Lower half of a flat gear housing; discs up to 120.3 mm fall through its middle. Datum: disc axis, y rearward, z = 0 on the frame's flanges.

Flange holes at x ±80.5: screws, 3.4 mm, at y −36 and 55; locating, 3.15 mm, at y 30; all those on the right are slotted across. Five gears on 3 x 20 mm dowels start at z 5 on 0.5 mm washers: three at radius 76.8, at 90°, 218.6° and −38.6°; two at (41.3, 61.3) and (53.3, 69.7). The first three carry the stack on drums up to 37.4 mm across, which reach over the hole's edge from z 9.2 up. A ring, bore 126.8, 3.7 thick, turns round the disc axis from z 5. The motor, 24.2 across, 18.3 over flats, lies along y from 81.5 to 112 at x 67.7, z 15.2; a boss at each end is 6.2 across and 1.8 long. Sensor screws: (−31.6, 76.8, 14.5), (−65.6, 37.9, 11.5), (58, 48.7, −6.2), (−58, 48.7, −12.5). The cover joins at z 8, takes the dowels' upper ends and holds the motor down; it is screwed from below at (±34, −64) and (±30, 108). Stack: 17 N. 3,000 yearly.

One ABS moulding with 2 mm walls replaces a plate with many separate posts, and keeps all axes in one tool. It is a tray 168 mm wide and 190 mm long.

A collar round the hole, at least 122.4 mm inside, keeps discs away from the gears. Outside it the ring lies on twelve narrow ribs instead of a full face, and runs round twelve pads with about 0.2 mm of play a side. Four pads stand behind the four gear meshes, where the teeth push the ring inward.

The dowels press into 2.96 mm bores, 3.5 mm deep, in bosses that end at z 4.5 under the washers. Two notched end walls and two saddles cradle the motor. Sensor bosses rise inside or hang below as their heights ask.

Two chamfered 3 mm pegs locate the tray on the flanges; screw bosses stand over the frame's holes, and four clearance holes let the cover's screws through.

The model, in CadQuery:

```python
"""Feeder base. The frame's flanges, z = 0 in the brief, lie at z = 155 here."""

from math import cos, radians, sin, tan
import cadquery as cq

SIDES = (1, -1)
INNER_WALL = 2
RIB = 1.4
DRAFT = 1
FINE_DRAFT = 0.6
END_PLAY = 0.5
BOSS_D, PILOT_D, CLEAR_D = 5.8, 2.3, 3.4  # for ST2.9 screws
SMALL_BOSS_D = 4.6
SMALL_PILOT_D = 1.7
TRAY_TOP = 136.5
SEAT_Z = 133
FRAME_TOP = 155
FLANGE_SCREW_X = 80.5
FEEDER_SCREWS = [(s * FLANGE_SCREW_X, y) for s in SIDES for y in (-36, 55)]
FEEDER_PEGS = [(s * FLANGE_SCREW_X, 30) for s in SIDES]
LOCATOR_D = 3
FEEDER_HALF, FEEDER_FRONT, FEEDER_BACK, FEEDER_CORNERS = 84, -72, 118, (13, 6)
FEEDER_SPLIT = 163
FEED_HOLE_D = 121.8
COLLAR_D = 125.6
FEEDER_FLOOR = FRAME_TOP + INNER_WALL
COVER_SCREWS = [(s * x, y) for s in SIDES for x, y in ((34, -64), (30, 108))]
RING_MODULE, RING_TEETH, WHEEL_TEETH, DRIVER_TEETH = 0.8, 168, 24, 16
STEP_MODULE, STEP_TEETH, STEP_PINION_TEETH = 0.8, 24, 12
DRIVER_SHIFT = 0.4
STEP_PINION_SHIFT = 0.3
WORM_MODULE = 0.6
WORM_WHEEL_TEETH = 36
WORM_PITCH_D = 7.2
WHEEL_CIRCLE = RING_MODULE * (RING_TEETH + WHEEL_TEETH) / 2
WHEEL_ANGLES = [90 + k * 60 * 360 / RING_TEETH for k in (0, 1, -1)]  # whole ring teeth apart (60, 48 and 60), so that all three keep one phase
STEP_ANGLE, WORM_WHEEL_ANGLE = 56, 35
GEAR_Z = 160
GEAR_W = 4.2
GEAR_PIN = (3, 20)
PIN_Z = 156
WASHER_T = 0.5
RIM_R = 16
RING_PLAY, RING_PAD_ANGLES = 0.15, (354, 25, 122, 154, 186, 244, 270, 296)
RING_Z = GEAR_Z
RING_W = 3.7
RING_BORE = 126.8
STEP_TOP = GEAR_Z + 2 * GEAR_W
COLLAR_TOP = GEAR_Z + GEAR_W - 0.6  # the drums pass over it, tilted on their pins by the stack
WORM_WHEEL_Z = STEP_TOP + END_PLAY + 0.1
MOTOR = (24.2, 30.5, 18.3)
MOTOR_Y = 81.5
MOTOR_Z = WORM_WHEEL_Z + 1.2
MOTOR_BOSS = (6.2, 1.8)
SENSOR_HOLE = 12.5
LIFT = 14


def polar(r, angle, centre=(0, 0)):
    return centre[0] + r * cos(radians(angle)), centre[1] + r * sin(radians(angle))


def slope(angle):
    return tan(radians(angle))


def disc(at, z0, z1, d, taper=0):
    """A round piece from z0 to z1, d across at z0; with taper, its draft, it narrows on the way."""
    return cq.Workplane("XY", origin=(*at, z0)).circle(d / 2).extrude(z1 - z0, taper=taper)


def block(x0, x1, y0, y1, z0, z1, taper):
    """A drafted rectangular piece, full size at z0."""
    return (
        cq.Workplane("XY", origin=((x0 + x1) / 2, (y0 + y1) / 2, z0))
        .rect(x1 - x0, y1 - y0)
        .extrude(z1 - z0, taper=taper)
    )


def boss(at, root, tip, d=BOSS_D):
    """A drafted round boss, d across at its tip."""
    return disc(at, root, tip, d + 2 * abs(tip - root) * slope(FINE_DRAFT), FINE_DRAFT)


def bore(at, mouth, floor, d, lead=0.3):
    """A round hole with a lead-in; a long one is drafted."""
    way = 1 if floor > mouth else -1
    hole = disc(at, mouth, floor, d, FINE_DRAFT if abs(floor - mouth) > 5.5 * d else 0)
    return hole.union(disc(at, mouth, mouth + way * (lead + 0.1), d + 2 * lead, 45))


def locator(at, z):
    """A chamfered peg under a moulding, for a hole in the frame."""
    return disc(at, z, z - 1.5, LOCATOR_D).union(disc(at, z - 1.5, z - 2.2, LOCATOR_D, 35))


WHEELS = [polar(WHEEL_CIRCLE, a) for a in WHEEL_ANGLES]
STEP_AT = polar(RING_MODULE * ((RING_TEETH + DRIVER_TEETH) / 2 + DRIVER_SHIFT), STEP_ANGLE)
WORM_WHEEL_AT = polar(STEP_MODULE * ((STEP_TEETH + STEP_PINION_TEETH) / 2 + STEP_PINION_SHIFT), WORM_WHEEL_ANGLE, STEP_AT)
WORM_X = WORM_WHEEL_AT[0] + (WORM_MODULE * WORM_WHEEL_TEETH + WORM_PITCH_D) / 2
GEAR_PINS = [*WHEELS, STEP_AT, WORM_WHEEL_AT]
RIM_SENSOR_R = COLLAR_D / 2 + 0.4
HOME_SENSOR = ((WHEELS[0][0] - RIM_R - 3.1, WHEELS[0][1]), 0, 169.5)
STACK_SENSOR = (polar(RIM_SENSOR_R, 150), 330, 166.5)
LIFT_SENSOR = (polar(RIM_SENSOR_R, 40), 220, SEAT_Z + LIFT + 1.8)
DROP_SENSOR = (polar(RIM_SENSOR_R, 140), 320, TRAY_TOP + 6)


def sensor_screw(sensor):
    return polar(SENSOR_HOLE, sensor[1] + 180, sensor[0])


def cassette(z0, z1, inset=0):
    front_r, back_r = (r - inset for r in FEEDER_CORNERS)
    x, front, back = FEEDER_HALF - inset, FEEDER_FRONT + inset, FEEDER_BACK - inset
    return (
        cq.Workplane("XY", origin=(0, 0, z0))
        .moveTo(x, front + front_r)
        .lineTo(x, back - back_r)
        .tangentArcPoint((-back_r, back_r))
        .lineTo(-x + back_r, back)
        .tangentArcPoint((-back_r, -back_r))
        .lineTo(-x, front + front_r)
        .tangentArcPoint((front_r, -front_r))
        .lineTo(x - front_r, front)
        .tangentArcPoint((front_r, front_r))
        .close()
        .extrude(z1 - z0, taper=DRAFT)
    )


base = cassette(FEEDER_SPLIT, FRAME_TOP).cut(cassette(FEEDER_SPLIT, FEEDER_FLOOR, INNER_WALL))

# the ring lies on ribs round the feed hole's collar; a pad behind each mesh, and more between them, keep it round and centred
base = base.union(boss((0, 0), FEEDER_FLOOR, COLLAR_TOP, COLLAR_D))
rib = block(COLLAR_D / 2 - 1, RING_BORE / 2 + 3, -RIB / 2, RIB / 2, FEEDER_FLOOR, RING_Z, DRAFT)
for a in range(15, 360, 30):
    base = base.union(rib.rotate((0, 0, 0), (0, 0, 1), a))
PAD_TOP = RING_Z + RING_W - 0.3
pad_rim = disc((0, 0), FEEDER_FLOOR, PAD_TOP, RING_BORE - 2 * RING_PLAY, FINE_DRAFT)
for a in (*WHEEL_ANGLES, STEP_ANGLE, *RING_PAD_ANGLES):
    r0, r1 = COLLAR_D / 2 - 1, RING_BORE / 2 + 6
    wedge = (
        cq.Workplane("XY", origin=(0, 0, FEEDER_FLOOR))
        .polyline([polar(r0, a - 3), polar(r1, a - 3), polar(r1, a + 3), polar(r0, a + 3)])
        .close()
        .extrude(PAD_TOP - FEEDER_FLOOR, taper=FINE_DRAFT)
    )
    base = base.union(wedge.intersect(pad_rim))
base = base.cut(boss((0, 0), FRAME_TOP, GEAR_Z + GEAR_W, FEED_HOLE_D + 0.6))

for at in GEAR_PINS:
    base = base.union(disc(at, FEEDER_FLOOR, GEAR_Z - WASHER_T, 6.4))
    base = base.cut(bore(at, GEAR_Z - WASHER_T, PIN_Z, GEAR_PIN[0] - 0.04))

# the motor's cradle: a notched wall at each end and two saddles
for y in (MOTOR_Y - 1.8, MOTOR_Y + MOTOR[1]):
    base = base.union(block(WORM_X - 6, WORM_X + 6, y, y + 1.8, FEEDER_FLOOR, MOTOR_Z + 2, FINE_DRAFT))
    notch = (
        cq.Workplane("XZ", origin=(WORM_X, y - 0.1, MOTOR_Z + 10 - MOTOR_BOSS[0] / 2))
        .slot2D(20, MOTOR_BOSS[0], 90)
        .extrude(-2)
    )
    base = base.cut(notch)
for y in (MOTOR_Y + 6, MOTOR_Y + MOTOR[1] - 6):
    base = base.union(
        block(WORM_X - 9, WORM_X + 9, y - RIB / 2, y + RIB / 2, FEEDER_FLOOR, MOTOR_Z - MOTOR[2] / 2, FINE_DRAFT)
    )

for sensor in (HOME_SENSOR, STACK_SENSOR, LIFT_SENSOR, DROP_SENSOR):
    at, tip = sensor_screw(sensor), sensor[2]
    base = base.union(boss(at, FEEDER_FLOOR - 1, tip, SMALL_BOSS_D))
    base = base.cut(bore(at, tip, FEEDER_FLOOR if tip > FRAME_TOP else FRAME_TOP + 0.4, SMALL_PILOT_D))
for at in FEEDER_SCREWS:
    base = base.union(disc(at, FEEDER_FLOOR, FEEDER_SPLIT - 0.2, BOSS_D, FINE_DRAFT))
    base = base.cut(bore(at, FRAME_TOP, FEEDER_SPLIT, PILOT_D))
for at in COVER_SCREWS:
    base = base.cut(disc(at, FRAME_TOP, FEEDER_FLOOR, CLEAR_D))
for at in FEEDER_PEGS:
    base = base.union(locator(at, FRAME_TOP))

result = base
```
